- Closes the battery opening in the roof of a robot's connector box, and carries the battery so that both lift out together.
- Datum: centre of the opening, which is 24 mm lengthwise and 48 mm across.
- Two M4 threads in the roof, 33 mm to either side across.
- Battery: 70 g, hanging below, with two M3 threads 14 mm to either side across.
- A soft rubber gasket of the same outline, 1.5 mm thick, is to be squeezed to 1.2 mm. It has the hatch's four holes but is otherwise closed, also over the opening; the battery's top is screwed up against it and so seals the battery's two holes.
- The flat roof extends 46 mm to either side, and 25 mm toward the turning frame.
- Dust, spatter and water: the box is part of the base, which is sealed for IP67; opened about once a year.
- 400 a year.

With only two screws, 66 mm apart, the plate itself must press the gasket down between them. I therefore make it 4 mm thick; bending stiffness grows with the cube, so this is eight times as stiff as 2 mm. The battery's weight hardly counts.

The outline is 44 × 82 mm with 6 mm corners. It leaves 10 mm of sealing width along the opening's long sides and 17 mm at its ends, and stays within the flat roof.

Four plain holes lie on the centreline: 4.5 mm for the roof screws and 3.4 mm for the battery's. The battery is screwed to the hatch first, so one pair of screws frees the whole unit.

A flat blank with clearance holes needs only the laser. S235 is stiff and cheap. After tumbling it is painted all over, as it has no threads or fits to mask.

CAD program (build123d, mm):

```python
"""Battery hatch."""

import math
from collections import namedtuple
from build123d import *

Cut = namedtuple("Cut", "kind up level spots d depth pitch", defaults=(0,))
Motor = namedtuple("Motor", "square length flange spigot circle screw shaft reach sockets")
Junction = namedtuple("Junction", "name d at")
WAYS = {"+X": (1, 0, 0), "-X": (-1, 0, 0), "+Y": (0, 1, 0), "-Y": (0, -1, 0), "+Z": (0, 0, 1), "-Z": (0, 0, -1)}


def polar(radius, angle, centre=(0, 0)):
    return centre[0] + radius * math.cos(math.radians(angle)), centre[1] + radius * math.sin(math.radians(angle))


def ring(circle, count, start=0, centre=(0, 0), step=None):
    return [polar(circle / 2, start + k * (step or 360 / count), centre) for k in range(count)]


def oblong(u0, u1, v0, v1, radius=0):
    return [(u0, v0, radius), (u1, v0, radius), (u1, v1, radius), (u0, v1, radius)]


def both_v(half):
    return half + [(u, -v, *r) for u, v, *r in half[::-1]]


def both_u(half):
    return half + [(-u, v, *r) for u, v, *r in half[::-1]]


PITCH = {3: 0.5, 4: 0.7, 5: 0.8, 6: 1, 8: 1.25, 10: 1.5, 12: 1.75, 16: 2}  # ISO 261 coarse
CLEAR = {3: 3.4, 4: 4.5, 5: 5.5, 6: 6.6, 8: 9, 10: 11, 12: 13.5, 16: 18.5}  # ISO 273
LEAD_IN = 0.5
DRILL_POINT = 140
UPPER_ARM = 938
MOTOR_60 = Motor(60, 86, 8, 50, 70, 4, 11, 30, 50)
NOSE_X = 144


def about(centre, spots):
    return [(centre[0] + u, centre[1] + v) for u, v in spots]


def motor_bolts(motor, centre=(0, 0)):
    return ring(motor.circle, 4, 45, centre)


BOX_MOUTH = both_u([(82, 28, 10), (82, 170, 10), (40, 202, 10)])
HATCH_BOLTS = [(0, 33), (0, -33)]
PLATE_BOLTS, HOOD_BOLTS = both_u([(32, 213), (35, 15)]), both_u([(92, 45), (92, 160)])
BOTTOM_BOLTS = ring(364, 12, 15)
CLAMP_SPAN = 60
CLAMP_REACH = 28
CLAMP_FEET = 50
LINER_BOLTS = [(-34, 250), (26, 250), (26, 390), (-34, 390)]
REAR_BOLTS, BRACKET_BOLTS = [(-30, 72), (-30, -45)], [(-38, 32), (22, 32)]
BELT_CASE = both_v([(596, -57, 30), (UPPER_ARM + 62, -63, 61)])
COVER_BOLTS = both_v([(611, 42), (742, 50), (890, 52)])
MOTOR_PLATE_BOLTS = both_v([(-10, 41), (10, 41)])
GASKET_T = 1.5
RETAINER = (80, 97.6, 2)
MOTOR_PLATE = both_v([(-31, 31, 4), (-19, 31, 3), (-19, 48, 4), (19, 48, 4), (19, 31, 3), (31, 31, 4)])
MOTOR_PLATE_T, TENSION_SLOT = 4, 7.5
K_FACTOR = 0.38
BOTTOM_D, BOTTOM_T = 384, 2
PLATE, PLATE_T = both_u([(106, 5, 5), (102, 181, 5), (43, 225, 5)]), 4
POWER_AT, POWER_BOLTS, SIGNAL_AT, SIGNAL_BOLTS = (18, 58), both_v([(-51.5, 16), (51.5, 16)]), (-61, 58), both_v([(-12.5, 12.5), (12.5, 12.5)])  # Han 16 B and M23
MEASURING_BOARD, BRAKE_BOARD = (130, 58, 114), (130, 34, 164)  # length, height, centre height
STANDOFF_D = 4.2
BUTTONS = [(-42.5 + 17 * k, BRAKE_BOARD[2] + 7) for k in range(6)]
BUTTON_HOLE = 7
HATCH, HATCH_T, BATTERY_BOLTS = oblong(-22, 22, -41, 41, 6), 4, [(0, 14), (0, -14)]
LINER, LINER_T = oblong(-43, 35, 196, 414, 8), 2
CLAMP_PLATE, CLAMP_PLATE_T = both_u([(40, -12, 4), (40, 12, 4), (34, 39, 9), (16, 39, 7), (12, 16, 4)]), 6
REAR_COVER_T = 3
REAR_COVER = [(-50, -62, 8), (60, -62, 8), (105, -10, 8), (105, 18), (255, 18, 6), (255, 110, 6), (105, 110), (105, 112), (103, 112), (103, 240, 6), (22, 240, 6), (22, 104, 4), (6, 90, 4), (-50, 90, 8)]
REAR_COVER_BENDS = [((110, 18), (110, 110)), ((103, 117), (22, 117))]
BRACKET_T, BRACKET_Z, BRACKET_FRONT_X = 3, -18, 237
JUNCTIONS = {1: Junction("Junction", 32, (208, -22)), -1: Junction("Signal junction", 25, (186, 28))}
BRACKET_SETBACK = BRACKET_T * (2 - (1 + K_FACTOR) * math.pi / 4)
BRACKET_BENDS = [((NOSE_X + BRACKET_SETBACK, 60), (NOSE_X + BRACKET_SETBACK, -50)), ((BRACKET_FRONT_X - BRACKET_SETBACK, -50), (BRACKET_FRONT_X - BRACKET_SETBACK, 60))]
BRACKET_REAR_LEG = [(60, 44, 6), (-50, 44, 6)]  # y, z
BRACKET_FRONT_LEG = [(-50, 82, 3), (0, 58, 70), (50, 82, 70), (70, 104, 3), (140, 104, 6), (140, 26, 6), (60, 26, 6)]


def across(up, level):
    return {"X": Plane.YZ.offset(level), "Y": Plane.XZ.offset(-level), "Z": Plane.XY.offset(level)}[up[-1]]


def place(up, level, spot=(0, 0), turn=0):
    """A location at that spot and level, with its z toward up."""
    plane = across(up, level)
    return Plane(plane.from_local_coords(tuple(spot)), x_dir=plane.x_dir, z_dir=WAYS[up]).location * Rot(0, 0, turn)


def outline(corners):
    """The face inside an outline, with its corners rounded."""
    if sum(a[0] * b[1] - a[1] * b[0] for a, b in zip(corners, corners[1:] + corners[:1])) < 0:
        corners = corners[::-1]
    with BuildSketch() as sketch:
        Polygon(*[c[:2] for c in corners], align=None)
        for u, v, *radius in corners:
            if any(radius):
                fillet(sketch.vertices().sort_by_distance((u, v, 0))[0], radius[0])
    return sketch.face()


def broken(profile):
    """A profile as (radius, z), with its chamfers worked out."""
    points, out = [Vector(d / 2, z) for d, z, *_ in profile], []
    for k, (point, (_, _, *edge)) in enumerate(zip(points, profile)):
        near = (points[k - 1], points[(k + 1) % len(points)])
        out += [point + (other - point).normalized() * edge[0] for other in near] if edge else [point]
    return [(p.X, p.Y) for p in out]


def turned(profile):
    with BuildPart() as part:
        revolve(Plane.XZ * outline(broken(profile)), Axis.Z)
    return part.solid()


def prism(corners, axis, start, end):
    with BuildPart() as part:
        extrude(across(axis, start) * outline(corners), end - start, dir=WAYS["+" + axis])
    return part.solid()


def pilot(cut):
    """Diameter and depth of the drill that makes or starts a hole."""
    if cut.kind == "tapped":
        pitch = cut.pitch or PITCH[cut.d]
        return round(cut.d - pitch + 0.01, 1), cut.depth + 3 * pitch
    return (cut.d - 0.2, cut.depth + 1) if cut.kind == "reamed" else (cut.d, cut.depth)


def hole_profile(cut):
    if cut.kind == "sunk":
        return [(0, cut.depth), (cut.d, cut.depth), (cut.d, 0), (0, 0)]
    mouth = [(cut.d + 2 * LEAD_IN, 1), (cut.d + 2 * LEAD_IN, 0), (cut.d, -LEAD_IN)] if cut.kind == "bored" else [(cut.d, 1)]
    if cut.kind in ("bored", "cleared"):
        return [(0, 1), *mouth, (cut.d, -cut.depth), (0, -cut.depth)]
    d, depth = pilot(cut)
    below = [(d, -cut.depth), (d, -depth)] if d < cut.d else []
    return [(0, 1), *mouth, (cut.d, -cut.depth), *below, (0, -depth - d / 2 / math.tan(math.radians(DRILL_POINT / 2)))]


def machine(cuts, at=Location()):
    """Takes the features off the part that is being built."""
    tools = []
    for cut in cuts:
        if cut.kind in ("faced", "pocket"):
            tools.append(Solid.extrude(across(cut.up, cut.level) * outline(cut.spots), Vector(WAYS[cut.up]) * cut.depth))
        else:
            tool = turned(hole_profile(cut))
            tools += [place(cut.up, cut.level, spot) * tool for spot in cut.spots]
    add([at * tool for tool in tools], mode=Mode.SUBTRACT)


def flat(edge, *holes):
    """A blank inside an outline or a diameter; each hole is (diameter, spots) or an outline."""
    with BuildSketch() as sketch:
        add(outline(edge)) if isinstance(edge, list) else Circle(edge / 2)
        for hole in holes:
            if isinstance(hole, list):
                add(outline(hole), mode=Mode.SUBTRACT)
            else:
                with Locations(hole[1]):
                    Circle(hole[0] / 2, mode=Mode.SUBTRACT)
    return sketch.face()


def sheet_part(blank, thickness, bends=(), cuts=()):
    """Each bend folds what lies right of its line up by 90 degrees, round one thickness."""
    half, reach = thickness * (1 + K_FACTOR) * math.pi / 4, 1000
    with BuildPart() as part:
        plate = extrude(blank, thickness, dir=WAYS["+Z"])
        lines = [(Plane(a, x_dir=(Vector(b) - Vector(a)).cross(Vector(0, 0, 1))).location, math.dist(a, b)) for a, b in bends]
        beyond = lambda x: prism(oblong(x, reach, -reach, reach), "Z", -1, thickness + 1)
        for line, _ in lines:
            add(line * beyond(-half), mode=Mode.SUBTRACT)
        for line, length in lines:
            fold = line * Pos(-half, 0, 2 * thickness) * Rot(0, -90, 0) * Pos(-half, 0, -2 * thickness) * line.inverse()
            add(line * Solid.revolve(across("X", -half) * outline(oblong(0, length, 0, thickness)), 90, Axis((-half, 0, 2 * thickness), (0, -1, 0))))
            add(fold * (plate & (line * beyond(half))).solid())
        if cuts:
            machine(cuts)
    return part.part


def board_bolts(board, centre=0):
    return [(u * (board[0] / 2 - 5), centre + v * (board[1] / 2 - 5)) for u in (1, -1) for v in (1, -1)]


def on_leg(bend, y, z, *radius):
    """Where a point of the bracket's rear (0) or front (1) leg lies in the flat."""
    return BRACKET_BENDS[bend][0][0] + (z - BRACKET_Z - BRACKET_SETBACK) * (1 if bend else -1), y, *radius


STANDOFFS = board_bolts(MEASURING_BOARD, MEASURING_BOARD[2]), board_bolts(BRAKE_BOARD, BRAKE_BOARD[2])
Sheet = namedtuple("Sheet", "thickness edge holes bends cuts", defaults=((), ()))
SHEETS = {
    "Bottom plate": Sheet(BOTTOM_T, BOTTOM_D, [(CLEAR[5], BOTTOM_BOLTS)]),
    "Bottom gasket": Sheet(GASKET_T, BOTTOM_D, [(CLEAR[5], BOTTOM_BOLTS), (344, [(0, 0)])]),
    "Connector plate": Sheet(PLATE_T, PLATE, [(CLEAR[6], PLATE_BOLTS + HOOD_BOLTS), (BUTTON_HOLE, BUTTONS), (20.5, [SIGNAL_AT]),
                                              oblong(POWER_AT[0] - 41, POWER_AT[0] + 41, POWER_AT[1] - 17.5, POWER_AT[1] + 17.5, 2)], (),
                             [Cut("tapped", "+Z", PLATE_T, about(POWER_AT, POWER_BOLTS), 4, 6), Cut("tapped", "+Z", PLATE_T, about(SIGNAL_AT, SIGNAL_BOLTS), 3, 6),
                              Cut("drilled", "+Z", PLATE_T, sum(STANDOFFS, []), STANDOFF_D, 6)]),
    "Plate gasket": Sheet(GASKET_T, PLATE, [(CLEAR[6], PLATE_BOLTS + HOOD_BOLTS), BOX_MOUTH]),
    "Battery hatch": Sheet(HATCH_T, HATCH, [(CLEAR[4], HATCH_BOLTS), (CLEAR[3], BATTERY_BOLTS)]),
    "Hatch gasket": Sheet(GASKET_T, HATCH, [(CLEAR[4], HATCH_BOLTS), (CLEAR[3], BATTERY_BOLTS)]),
    "Slot liner": Sheet(LINER_T, LINER, [(CLEAR[5], LINER_BOLTS)]),
    "Clamp plate": Sheet(CLAMP_PLATE_T, CLAMP_PLATE, [(CLEAR[6], ring(CLAMP_FEET, 2, 0, (0, CLAMP_REACH)))], (), [Cut("tapped", "+Z", CLAMP_PLATE_T, ring(CLAMP_SPAN, 2), 6, 9)]),
    "Rear cover": Sheet(REAR_COVER_T, REAR_COVER, [(CLEAR[6], REAR_BOLTS)], REAR_COVER_BENDS),
    "Cable bracket": Sheet(BRACKET_T, [on_leg(0, *p) for p in BRACKET_REAR_LEG] + [on_leg(1, *p) for p in BRACKET_FRONT_LEG],
                           [(CLEAR[6], [on_leg(0, *p) for p in BRACKET_BOLTS]), (12, [on_leg(1, *p) for p in BRACKET_BOLTS]), *[(j.d + 0.4, [j.at]) for j in JUNCTIONS.values()]], BRACKET_BENDS),
    "Motor plate": Sheet(MOTOR_PLATE_T, MOTOR_PLATE, [(MOTOR_60.spigot + 0.3, [(0, 0)]), *[oblong(u - TENSION_SLOT / 2, u + TENSION_SLOT / 2, v - 2.25, v + 2.25, 2) for u, v in MOTOR_PLATE_BOLTS]], (),
                         [Cut("tapped", "+Z", MOTOR_PLATE_T, motor_bolts(MOTOR_60), 4, 6)]),
    "Bearing retainer": Sheet(RETAINER[2], RETAINER[1], [(RETAINER[0], [(0, 0)])]),
    "Cover gasket": Sheet(GASKET_T, BELT_CASE, [(CLEAR[4], COVER_BOLTS), both_v([(625, -51, 4), (730, -53, 3), (736, -43, 3), (748, -43, 3), (754, -53, 3), (878, -55, 3), (884, -45, 3), (896, -45, 3),
                                                                               (902, -56, 3), (UPPER_ARM + 56, -57, 55)])])}
name = "Battery hatch"

sheet = SHEETS[name]

result = sheet_part(flat(sheet.edge, *sheet.holes), sheet.thickness, sheet.bends, sheet.cuts)
```
